Plastic pads, 1200 x 800 mm, drop onto a stack inside an open frame. The front of that frame has two level rails of 50 mm square tube, with their middles 1035 and 2625 mm over the floor. Two upright bars between them shall keep a stray pad from sliding out, and stiffen the front.

The front is taken off as one piece when the stack is changed, and must be flat on both sides so that pads don't catch. A person may lean on a bar with 500 N at half height. The hall is damp. Twelve bars a year.

Flat on both sides, next to 50 mm rails, asks for a bar 50 mm deep. The rails' own 50 x 50 mm tube, with 3 mm walls in S235, gives that and adds no new section to the store.

The rails' facing sides are 2625 - 1035 - 50 = 1540 mm apart, and that is the length. Both ends are sawn square and welded all round, and the seams on the front's two flat sides are ground flush, so that no pad catches on them. The rails close them, so they need no plugs, and no water gets in.

Leaning gives 500 N x 1540 mm / 4 = 192,500 N mm. On about 7800 mm³ that is 25 MPa. The section is stronger than it need be, but a thinner one would leave a step for pads to catch on.

The bar has no holes. It is painted together with the front.

The part in FreeCAD (millimetres):

```python
"""Pad frame bar. It stands along z; its lower end, on z = 0, is 1060 over the floor."""

import FreeCAD as App
import Part
from FreeCAD import Vector

TUBE_50 = (50, 50, 3)  # w, h, wall
PAD_FRAME_Z = (1035, 2625)


def rounded_bar(w, h, radius, length):
    """A solid bar along +z, centred on the z axis, with rounded long edges."""
    bar = Part.makeBox(w, h, length, Vector(-w / 2, -h / 2, 0))
    long_edges = [e for e in bar.Edges if abs(e.BoundBox.ZLength - length) < 0.01]
    return bar.makeFillet(radius, long_edges)


w, h, wall = TUBE_50
length = PAD_FRAME_Z[1] - PAD_FRAME_Z[0] - h

outside = rounded_bar(w, h, 1.5 * wall, length)
inside = rounded_bar(w - 2 * wall, h - 2 * wall, 0.5 * wall, length)

result = outside.cut(inside)
Part.show(result)
```
